Two of these close the ends of a 2 bar air bladder round a 70 mm tube, twelve a year, in water. Distances run inboard from the outer face.

- A collar on the tube has a 96 mm shoulder at 28 mm. Its 79.95 mm spigot with O-ring reaches back to 19 mm, and a 4 mm dowel stands 6 mm out at radius 44, 15 degrees anticlockwise from a pin as seen from outside.
- The bladder's cuff, 144 mm in bore, ends at 26 mm. A 19 mm band centred at 40 mm holds it with 3 kN of tension.
- Six shoulder pins, 10 mm with M8 ends, stand radially at 12 mm, every 60 degrees. Their shoulders end 58 mm from the axis.
- Six M8 x 45 screws midway between them lock the support into the tube against 6.4 kN.
- Sliding blocks come to rest 74 mm from the axis at pins.
- The outer face needs two G1/4 air ports.

One turned piece of 6061-T6 does all of this; anodising protects it in water. The outer 24 mm is a rim milled to twelve flats, 148 mm across, so every block and every screw head gets a flat 74 mm from the axis.

Inboard, a sleeve with a 144 mm seat carries the cuff, and a bead 2.5 mm high at its end keeps the cuff from slipping off. Its wall is 3 mm: the band's 3 kN makes 3,000 / (3 x 19) = 53 MPa of hoop compression. The 138 mm recess inside it clears the collar's shoulder.

An 80 mm bore with a chamfered mouth receives the O-ring. The pins' shoulders sit in sockets 16 mm deep, which take their side load off the threads. The lock screws run free for 24 mm and bite only near the tube. Both ports lie 15 degrees from a pin, at radius 54, which leaves at least 3 mm of metal to the pin's thread and to the lock screw.

CAD program (CadQuery, mm):

```python
"""Bladder support. Its outer face lies on z = 0, and inboard is -z."""

import math
import cadquery as cq

SIDES = 6
SECTOR = 360 / SIDES
STROKE = 38  # how far the blocks slide outward along their pins
LEAD_IN = 0.5
CLEARANCE = {3: 3.4, 4: 4.5, 5: 5.5, 6: 6.6, 8: 8.4}
G14 = 13.16
SPINE_D = 70
SPINE_FIT = SPINE_D + 0.9
SEAT_L = 9
SEAT_SHOULDER_T = 4
DOWEL_L = 10
DOWEL_R = 44
DOWEL_ANGLE = 195
DOWEL_HOLE_D = 4.2
BLADDER_D = 214
CUFF_D = 144
BEAD_H = 2.5
BEAD_L = 4
SUPPORT_L = 64
RIM_L = 24
RIM_D = 156
RIM_AF = 148
RECESS_D, RECESS_L = 138, 36
PORT_R, PORT_ANGLES, PORT_D, PORT_THREAD = 54, (15, 345), 6, 11
LOCK_FREE_L = 24
WEB_R = BLADDER_D / 2
CARRIER_T = 3
GUIDE_L = 90
GUIDE_D = 10
GUIDE_TAPPED = 15
GUIDE_FOOT_R = WEB_R + CARRIER_T + STROKE - GUIDE_L
GUIDE_SUNK = RIM_AF / 2 - GUIDE_FOOT_R
SPIGOT_D = 80


def polar(radius, angle):
    return radius * math.cos(math.radians(angle)), radius * math.sin(math.radians(angle))


def chamfered(corners):
    """A line of corners (r, z) or (r, z, chamfer), with each chamfer cut."""
    line = []
    for k, (r, z, *edge) in enumerate(corners):
        if not edge:
            line.append((r, z))
            continue
        for other in (corners[k - 1], corners[(k + 1) % len(corners)]):
            step = edge[0] / math.dist((r, z), other[:2])
            line.append((r + (other[0] - r) * step, z + (other[1] - z) * step))
    return line


PORTS = [polar(PORT_R, angle) for angle in PORT_ANGLES]
WAY_ANGLES = [SECTOR * (k + 0.5) for k in range(SIDES)]
DOWEL = polar(DOWEL_R, DOWEL_ANGLE)


def radial(angle, radius, z=0):
    """A workplane on a turned piece whose z axis points outward."""
    return cq.Workplane(cq.Plane((*polar(radius, angle), z), (0, 0, -1), (*polar(1, angle), 0)))


BEAD_R, RECESS_Z = CUFF_D / 2 + BEAD_H, RECESS_L - SUPPORT_L
SEAT_END = RECESS_Z + SEAT_L + LEAD_IN
SUPPORT_PROFILE = [
    (RECESS_D / 2, -SUPPORT_L, LEAD_IN),
    (BEAD_R, -SUPPORT_L, 2),
    (BEAD_R, BEAD_L - SUPPORT_L),
    (CUFF_D / 2, BEAD_L - SUPPORT_L),
    (CUFF_D / 2, -RIM_L),
    (RIM_D / 2, -RIM_L),
    (RIM_D / 2, 0),
    (SPINE_FIT / 2, 0, 1),
    (SPINE_FIT / 2, SEAT_END, LEAD_IN),
    (SPIGOT_D / 2, SEAT_END),
    (SPIGOT_D / 2, RECESS_Z, 1),
    (RECESS_D / 2, RECESS_Z),
]
DOWEL_DEPTH = DOWEL_L - SEAT_SHOULDER_T + 1
GUIDE_SEATS = [radial(k * SECTOR, RIM_AF / 2, -RIM_L / 2) for k in range(SIDES)]
LOCK_SEATS = [radial(angle, RIM_AF / 2, -RIM_L / 2) for angle in WAY_ANGLES]

RIM_CORNER_R = RIM_AF / 2 / math.cos(math.radians(SECTOR / 4))
RIM_CORNERS = [polar(RIM_CORNER_R, SECTOR / 2 * (k + 0.5)) for k in range(2 * SIDES)]

around_rim = (
    cq.Workplane("XY")
    .circle(RIM_D)
    .polyline(RIM_CORNERS)
    .close()
    .extrude(-RIM_L)
)
dowel_hole = (
    cq.Workplane("XY", origin=(*DOWEL, RECESS_Z))
    .circle(DOWEL_HOLE_D / 2)
    .extrude(DOWEL_DEPTH)
)

support = (
    cq.Workplane("XZ")
    .polyline(chamfered(SUPPORT_PROFILE))
    .close()
    .revolve(360, (0, 0, 0), (0, 1, 0))
    .cut(around_rim)
    .cut(dowel_hole)
    .copyWorkplane(cq.Workplane("XY"))
    .pushPoints(PORTS)
    .cboreHole(PORT_D, G14, PORT_THREAD)
)
for seat in GUIDE_SEATS:
    support = support.copyWorkplane(seat).cboreHole(8, GUIDE_D, GUIDE_SUNK, GUIDE_SUNK + GUIDE_TAPPED)
for seat in LOCK_SEATS:
    support = support.copyWorkplane(seat).cboreHole(8, CLEARANCE[8], LOCK_FREE_L, (RIM_AF - SPINE_D) / 2 + 1)

result = support
```
